- Guides a lifting platform along a fixed upright post and takes its side load. 600 a year, two per truck.
- Datum: top of the fixed deck, on the post's axis.
- Post: ground steel, 19.9 mm across, 138 tall. Its foot flange and screw heads reach 13 mm.
- Platform: 12 mm plate with a 32 mm bore and four 5.5 mm holes on a 46 mm circle. Its underside moves from 101 to 161 mm, and 2 mm further each way at the hard stops.
- A turning plate rides 43 mm above the platform's underside, so the post can't be longer.
- Two sensors watch this part's lower edge from 17.5 mm off the axis, at heights 19 and 77. They switch when it is 3 mm above them, and must do so 1 mm before each end of travel.
- Side load 400 N, slow strokes, occasional grease.

At full lift the platform's underside is 161 mm up, but the post ends at 138. A bush inside the platform would leave its post, so this one hangs below and works only at its lower end.

The sensors set its length. One millimetre above the bottom the platform is at 102 mm, and the edge must be at 19 + 3 = 22, which gives 80 mm. The outside is 32 mm, so the edge passes the sensors with 1.5 mm of gap.

The lowest 38 mm are bored to 20 mm, 0.1 over the post, and stay fully on it even at the upper stop. 400 N on 20 x 38 mm is only 0.5 MPa, easy for phosphor bronze on a ground post. Above that the bore opens to 26 mm and holds grease.

It is turned, with pilot and bore in the same chucking so that they are concentric. The 10 mm flange has four M5 threads, and two flats to turn them into line.

The part in build123d (millimetres):

```python
"""Guide bush, hanging down from z = 0: its flange's upper face, which lies against the platform's underside."""

from build123d import *

NUT_D = 32
NUT_FLANGE = 58
NUT_PCD = 46
NUT_FLANGE_T = 10
NUT_PILOT_L = 6
NUT_THREAD_L = 38
NUT_BORE = 26
NUT_FLATS = 48
POST_D = 20
BUSH_L = 80


def half_section(*points):
    """The half section of a turned piece from corners (diameter, z) or (diameter, z, chamfer)."""
    spots, outline = [Vector(p[0] / 2, p[1]) for p in points], []
    for k, (point, spot) in enumerate(zip(points, spots)):
        neighbours = (spots[k - 1], spots[(k + 1) % len(spots)])
        outline += [spot + (n - spot).normalized() * point[2] for n in neighbours] if len(point) > 2 else [spot]
    with BuildSketch(Plane.XZ) as section:
        with BuildLine():
            Polyline(*outline, close=True)
        make_face()
    return section.sketch


SPIGOT_PLAY = 0.04
bore = POST_D
length = BUSH_L

pilot, shoulder = NUT_D - SPIGOT_PLAY, NUT_THREAD_L - length
with BuildPart() as sleeve:
    revolve(half_section(
        (bore, -length, 1), (NUT_D, -length, 1), (NUT_D, -NUT_FLANGE_T), (NUT_FLANGE, -NUT_FLANGE_T, 0.5), (NUT_FLANGE, 0, 0.5), (pilot, 0),
        (pilot, NUT_PILOT_L, 0.5), (NUT_BORE, NUT_PILOT_L, 0.5), (NUT_BORE, shoulder), (bore, shoulder)), Axis.Z)
    with PolarLocations(NUT_PCD / 2, 4, 45):
        Hole(2.5, NUT_FLANGE_T)
    Box(2 * NUT_FLANGE, NUT_FLATS, 3 * length, mode=Mode.INTERSECT)  # two flats clock it

result = sleeve.part
```
